- The face behind the opening in a carrier's rear shell. It carries the controls and hides the inside.
- Datum: centre plane and ground, seen from outside.
- It bears against the inner face of a curved steel bumper rail (R738), with M4 threads at x = ±160 and ±290, 50 mm high. The screws come from inside.
- The shell's opening reaches x = ±313 and 131 mm up, but between x = ±81 its top edge drops to 99 mm; no gap may show behind it.
- Right, at x = 228, 95 high: an emergency stop button for a 22.5 mm hole, with a 54 mm collar. It rises 25 mm from its seat and must stay behind the bumper, which stands 26 mm ahead of the fascia.
- Left, at the same place: a snap-in switch panel, bezel 86 x 56, for an opening of 78 x 48.
- Centre, 137 high: a charging port behind a window of 100 x 43.
- 600 a year; no large injection moulds.

A curved panel 650 mm wide at 600 a year suits vacuum forming, with the openings trimmed afterwards. I use 3 mm ABS, which forms cleanly and takes knocks.

The panel follows the rail's curve and runs from 39 to 140 mm high, so it overlaps the shell's opening at both ends and above. The stop button sits in a round pocket 11 mm deep. It then stands 14 mm out of the face, 12 mm behind the bumper, yet a palm still finds it. The pocket's floor is flat over 54.5 mm, just enough for the collar, and its sides slope at 45 degrees, so the sheet releases from the form and is not drawn too thin.

The switch panel has a flat seat sunk 3 mm, which brings its bezel level with the face. A notch of 104 mm in the top edge clears the port. Both ends are raised by 3.5 mm. Four 4.5 mm holes along the bottom meet the rail's threads.

The model, in CadQuery:

```python
"""Tail fascia."""

from math import asin, cos, sin
import cadquery as cq

SIDES = (1, -1)
CLEARANCE = {3: 3.4, 4: 4.5, 5: 5.5, 6: 6.6, 8: 9, 10: 11, 12: 13.5, 16: 17.5}  # ISO 273, medium
NOSE = 552
NOSE_R = 750
WALL = 3
WINDOW, WINDOW_Z = (100, 43), 137
COVER_TOP = 216
FASCIA_INSET, FASCIA_HALF, FASCIA_Z = 12, 325, (39, 140)
CONTROL_X, CONTROL_Z, POCKET_DEPTH, PANEL, PANEL_HOLE, PANEL_DEPTH = 228, 95, 11, (86, 56), (78, 48), 3
STOP_HOLE = 22.5  # IEC 60947-5-1, 22 mm
FASCIA_PAD, FASCIA_PAD_AT = (36, 52, 3.5), (322, 120)  # the raised ends: width, height and rise; their middle
FASCIA_SCREWS = (-290, -160, 160, 290)
RIM_SCREW_Z = 50


def block(xs, ys, zs):
    return cq.Workplane(origin=(xs[0], ys[0], zs[0])).box(xs[1] - xs[0], ys[1] - ys[0], zs[1] - zs[0], centered=False)


def rounded(width, height, radius):
    """A rectangle with rounded corners."""
    return cq.Sketch().rect(width, height).vertices().fillet(radius)


def on_nose(x, z, inset, offset=0):
    """A workplane on the body's curved end, facing out."""
    angle = asin(x / (NOSE_R - inset))
    origin = (x, NOSE_R - NOSE - (NOSE_R - inset) * cos(angle), z)
    plane = cq.Plane(origin, (cos(angle), sin(angle), 0), (sin(angle), -cos(angle), 0))
    return cq.Workplane(plane).workplane(offset=offset)


def fascia_form(depth):
    """The fascia's curved face with its raised ends, the stop button's pocket and the switch panel's seat, `depth` under the outside."""
    form = cq.Workplane(origin=(0, NOSE_R - NOSE, 0)).circle(NOSE_R - FASCIA_INSET - depth).extrude(COVER_TOP)

    x, z = FASCIA_PAD_AT
    foot, top = [
        rounded(FASCIA_PAD[0] + 2 * spread, FASCIA_PAD[1] + 2 * spread, 5 + spread)
        for spread in (6 - 0.4 * depth, -0.4 * depth)
    ]
    for side in SIDES:
        pad = (
            on_nose(side * x, z, FASCIA_INSET, FASCIA_PAD[2] - 6 - depth)
            .placeSketch(foot, top.moved(cq.Location((0, 0, 6))))
            .loft(ruled=True)
        )
        form = form.union(pad)

    form = form.intersect(
        block((-FASCIA_HALF - 12, FASCIA_HALF + 12), (-NOSE, -445), (FASCIA_Z[0] - 12, FASCIA_Z[1] + 12))
    )

    pocket = (
        cq.Workplane("XZ")
        .polyline([(0, 0), (28.5 + 0.41 * depth, 0), (48.5 + 0.41 * depth, 20), (0, 20)])
        .close()
        .revolve(360, (0, 0, 0), (0, 1, 0))
        .faces("<Z")
        .edges()
        .fillet(3 + depth)
    )
    pocket_at = on_nose(CONTROL_X, CONTROL_Z, FASCIA_INSET, -POCKET_DEPTH - depth).plane.location
    form = form.cut(cq.Workplane(obj=pocket.val().moved(pocket_at)))

    floor = rounded(PANEL[0] + 2 + 0.8 * depth, PANEL[1] + 2 + 0.8 * depth, 4 + 0.4 * depth)
    mouth = rounded(PANEL[0] + 12 + 0.8 * depth, PANEL[1] + 12 + 0.8 * depth, 9 + 0.4 * depth)
    seat = (
        on_nose(-CONTROL_X, CONTROL_Z, FASCIA_INSET, -PANEL_DEPTH - depth)
        .placeSketch(floor, mouth.moved(cq.Location((0, 0, 5))))
        .loft(ruled=True)
    )
    return form.cut(seat)


def fascia_cuts():
    """The switch panel's opening and the notch behind the shell's window, seen from outside."""
    seat = on_nose(-CONTROL_X, CONTROL_Z, FASCIA_INSET, -PANEL_DEPTH - WALL / 2).plane
    opening = (
        cq.Workplane("XZ", origin=(seat.origin.x, 0, CONTROL_Z))
        .placeSketch(rounded(-PANEL_HOLE[0] * seat.zDir.y - WALL * seat.zDir.x, PANEL_HOLE[1], 4.5))
        .extrude(NOSE)
    )
    notch = (
        cq.Workplane("XZ", origin=(0, 0, WINDOW_Z))
        .placeSketch(rounded(WINDOW[0] + 4, WINDOW[1] + 4, 5))
        .extrude(NOSE)
    )
    return opening, notch


# The formed sheet, trimmed to its outline, with its holes and openings
part = (
    fascia_form(0)
    .cut(fascia_form(WALL))
    .intersect(block((-FASCIA_HALF, FASCIA_HALF), (-NOSE, 0), FASCIA_Z))
    .cut(on_nose(CONTROL_X, CONTROL_Z, FASCIA_INSET, -20).circle(STOP_HOLE / 2).extrude(20))
)
for cutter in fascia_cuts():
    part = part.cut(cutter)
for x in FASCIA_SCREWS:
    part = part.cut(on_nose(x, RIM_SCREW_Z, FASCIA_INSET, -10).circle(CLEARANCE[4] / 2).extrude(11))

result = part
```
